Children up to 50 kg hold this grip on a scooter's T-shaped handlebar, and may fall on its end.

Distances are from the handlebar's centre, along the crossbar:
- The crossbar is 22.2 mm round and ends at 125 mm.
- A plug closes the end, with a rounded head of the same diameter up to 128 mm.
- The joint at the centre reaches out to 13.3 mm; stay clear of it.
- Nothing may pass 150 mm.

The outer end must be at least 40 mm across (toy safety rule). A 65 mm wide hand must fit and be kept from sliding off either way. The grip must stay put when pulled or twisted by a child, wet or dry, and must go on over the closed bar end in production. We need 400,000 a year, two per handlebar.

Thermoplastic rubber, injection moulded on a core pin, gives a soft hold and can be stretched over the bar. The bore is 21.2 mm, 1 mm under the bar, so the grip holds by its own tension. It starts 14 mm from the centre and is bored 114 mm deep, to the end of the plug's head. Another 8 mm of rubber covers the end, with a 3 mm hole that lets the air out on fitting.

The end is a 43.5 mm ball. Solid, it would be 11 mm thick over the bore and slow to cool. Twelve ring grooves cut that to about 7 mm at the widest point; they taper inward so that they leave the mould.

The hand lies on a body that swells from 32 to 34.5 mm, with about 77 mm between the ball and a six-sided flange. Oval pads, 0.8 mm proud, give the fingers and palm some hold.

CAD program (CadQuery, mm):

```python
"""Grip. x = 0 is its inner end, 14 mm from the handlebar's centre; x runs outward along the crossbar."""

import cadquery as cq
from math import sqrt

BAR_D = 22.225
BAR_L = 250
PLUG_HEAD = 3
GRIP_X, GRIP_L = 14, 122
FLANGE_AF, FLANGE_D, FLANGE_L = 33.5, 37, 12
NECK_D, SWELL_D = 32, 34.5
BALL_D, BALL_HALF = 43.5, 20
RIBS, RIB_FIRST, RIB_PITCH, RIB_GAP = 12, 91, 2.2, (1.2, 0.8)
RIB_ROOT, RIB_ROOT_R = 0.8, 15  # share of the ball's radius left under a groove, and the least that is left
PANEL_X, PANEL, PAD, PAD_PITCH, RELIEF = 51, (70, 21), (22, 14), 22.5, 0.8
GRIP_STRETCH, VENT_D = 1, 3
GRIP_BORE_L = BAR_L / 2 + PLUG_HEAD - GRIP_X


def grip_body(proud=0.0):
    """The swollen part that the hand holds, or a skin that stands proud of it."""
    start, end = FLANGE_L, 2 * PANEL_X - FLANGE_L
    return (
        cq.Workplane("XY")
        .moveTo(start, 0)
        .lineTo(start, NECK_D / 2 + proud)
        .threePointArc((PANEL_X, SWELL_D / 2 + proud), (end, NECK_D / 2 + proud))
        .lineTo(end, 0)
        .close()
        .revolve(360, (0, 0, 0), (1, 0, 0))
        .rotate((0, 0, 0), (1, 0, 0), 50)  # its seam lies between panel and pads
    )


ball_x = GRIP_L - BALL_HALF

# oval panels, front and back
panels = (
    cq.Workplane("XZ")
    .center(PANEL_X, 0)
    .ellipse(PANEL[0] / 2, PANEL[1] / 2)
    .extrude(BALL_D / 2, both=True)
)
# finger pads, above and below
pads = (
    cq.Workplane("XY")
    .center(PANEL_X, 0)
    .rarray(PAD_PITCH, 1, 3, 1)
    .ellipse(PAD[0] / 2, PAD[1] / 2)
    .extrude(BALL_D / 2, both=True)
    .union(panels)
    .intersect(grip_body(RELIEF))
)

flange_profile = (
    cq.Sketch()
    .polygon([
        (0, 0),
        (0, NECK_D / 2 + 0.5),
        (2.5, FLANGE_D / 2),
        (FLANGE_L - 4, FLANGE_D / 2),
        (FLANGE_L, NECK_D / 2),
        (FLANGE_L, 0),
        (0, 0),
    ])
    .vertices(cq.selectors.BoxSelector((-1, NECK_D / 2 + 0.25, -1), (FLANGE_L - 3, FLANGE_D / 2 + 1, 1)))
    .fillet(3)
    .reset()
)
hexagon = cq.Workplane("YZ").polygon(6, FLANGE_AF, circumscribed=True).extrude(FLANGE_L)
flange = (
    cq.Workplane("XY")
    .placeSketch(flange_profile)
    .revolve(360, (0, 0, 0), (1, 0, 0))
    .intersect(hexagon)
)

grooves = cq.Workplane("XY")
for x in (RIB_FIRST + i * RIB_PITCH for i in range(RIBS)):  # tapered grooves between the ribs
    r = BALL_D / 2 * sqrt(1 - ((x - ball_x) / BALL_HALF) ** 2)
    mouth, root, floor = RIB_GAP[0] / 2, RIB_GAP[1] / 2, max(RIB_ROOT * r, RIB_ROOT_R)
    grooves = grooves.polyline(
        [(x - root, floor), (x + root, floor), (x + mouth, r + 1), (x - mouth, r + 1)]
    ).close()
ball = (
    cq.Workplane("XY")
    .moveTo(ball_x, 0)
    .ellipseArc(BALL_HALF, BALL_D / 2, 0, 180, startAtCurrent=False)
    .close()
    .revolve(360, (0, 0, 0), (1, 0, 0))
    .cut(grooves.revolve(360, (0, 0, 0), (1, 0, 0)))
)

bore = cq.Workplane("YZ").circle((BAR_D - GRIP_STRETCH) / 2).extrude(GRIP_BORE_L)
vent = cq.Workplane("YZ").circle(VENT_D / 2).extrude(GRIP_L)  # lets the air out on fitting

result = flange.union(grip_body()).union(pads).union(ball).cut(bore).cut(vent)
```
